A cabinet door of about 1 kg swings on two M5 × 30 screws, put in from outside through the roof and through the floor. Behind each 1 mm sheet a piece must hold the screw firmly and let its end stand out as the hinge pin. The door's edge, with a 5.3 mm hole, lies 22.5 mm from the inner face of roof or floor, and the door needs about 0.5 mm of play there. The hinge axis is 6 mm behind the inner face of the steel front frame, to which the piece can be joined. The cabinet is welded and then painted, and the door must come off for service. With two in each, 120 are needed a year.

The frame gives the post a flat face to stand on, and hexagon bar has flats already. With 12 mm across flats, one flat lies on the frame while the centre is exactly 6 mm behind it, so the post stands at the right depth and can't roll while it is welded. Round bar would touch the frame only along a line.

The bar is mild steel, which welds to the cabinet. It is sawn, faced to 22 mm, drilled, tapped M5 right through, and coated together with the cabinet, with its thread plugged to keep the paint out.

Length follows from the door: 22.5 − 0.5 = 22 mm. The screw uses 1 mm in the sheet and 22 in the post, so 30 − 23 = 7 mm stands out as the pin. The long thread keeps that pin straight, and turning the screw out frees the door.

The part in CadQuery (millimetres):

```python
"""Hinge post."""

import math

import cadquery as cq

HOLE = {"M3": 3, "M4": 4, "M5": 5, "clear 3": 3.4, "clear 4": 4.5, "clear 5": 5.5, "axle": 5.1, "eccentric": 8, "sunk 4": 4.5, "sunk 5": 5.5, "driver": 14}
CAB_T = 1
CAB_BAND = 22
DOOR_GAP = 1.5
DOOR_IN = CAB_BAND + DOOR_GAP
PIVOT_IN = 7
DOOR_PLAY = 0.5                 # between each post and the door's edge
HINGE_POST = DOOR_IN - CAB_T - DOOR_PLAY
HINGE_AF = 2 * (PIVOT_IN - CAB_T)

post = (
    cq.Workplane("XY")
    .polygon(6, HINGE_AF / math.cos(math.pi / 6))
    .circle(HOLE["M5"] / 2)
    .extrude(HINGE_POST)
)

result = post
```
